We need something between the smoked front lens of a control unit and the deck behind it. It has to hold the lens down for good and stop stray light, so that only the display and the lamps show.

The lens is 104 x 124 mm with 20.5 mm corners and 1.5 mm thick. It must end flush in a recess 2 mm deep and 0.3 mm wider all round. From the lens centre, the display face is 19 x 50.3 mm at (-20, 0). Nine lamp wells lie on an arc of 75 mm radius about (-67, 0), every 5 degrees from -20 to 20. Four more are at x -25 and -15, y ±36. All wells are 2.8 mm wide at the top.

Five touch springs at x 28, y -40 to 40, sense a finger through the face. Indoor use; 20,000 a year.

Two jobs, one piece: a black PET film with adhesive on both faces blocks light and bonds the lens over nearly its whole area. A printed lens would still need separate tape. The film is 0.5 mm thick, which with the 1.5 mm lens fills the 2 mm recess.

Its outline is the lens's own, so the two can be laid edge to edge. The display window is 17 x 48.3 mm, 1 mm inside the display's edge on every side, and hides that edge. The thirteen lamp holes are 3 mm, a little over the wells, so a small shift does not cut a lamp's light.

There are no holes at the keys. The film does not conduct, so the springs sense through it, and it hides them. A steel-rule die cuts outline and windows in one stroke, which keeps them in register.

The model, in CadQuery:

```python
"""Light mask."""

import math
import cadquery as cq

UNIT_W = 115
UNIT_L = 135
UNIT_R = 26
LENS_INSET = 5.5
MASK_T = 0.5
DISPLAY_X = -20
DISPLAY = (19, 50.3, 8)
LEVEL_ARC, LEVEL_X, LEVEL_STEP, LAMP_D = 75, 8, 5, 3
LEVEL_LAMPS = [(LEVEL_X - LEVEL_ARC * (1 - math.cos(a)), LEVEL_ARC * math.sin(a)) for a in (math.radians(k * LEVEL_STEP) for k in range(-4, 5))]
STATE_LAMPS = [(DISPLAY_X + 5 * i, 36 * j) for i in (-1, 1) for j in (-1, 1)]


def rounded_plate(width, length, radius):
    return cq.Workplane("XY").rect(width, length).extrude(MASK_T).edges("|Z").fillet(radius)


def case_outline(inset):
    return rounded_plate(UNIT_W - 2 * inset, UNIT_L - 2 * inset, UNIT_R - inset)


MASK_WINDOW = (DISPLAY[0] - 2, DISPLAY[1] - 2, 1)

result = (
    case_outline(LENS_INSET)
    .cut(rounded_plate(*MASK_WINDOW).translate((DISPLAY_X, 0, 0)))
    .cut(cq.Workplane("XY").pushPoints(LEVEL_LAMPS + STATE_LAMPS).circle(LAMP_D / 2).extrude(MASK_T))
)
```
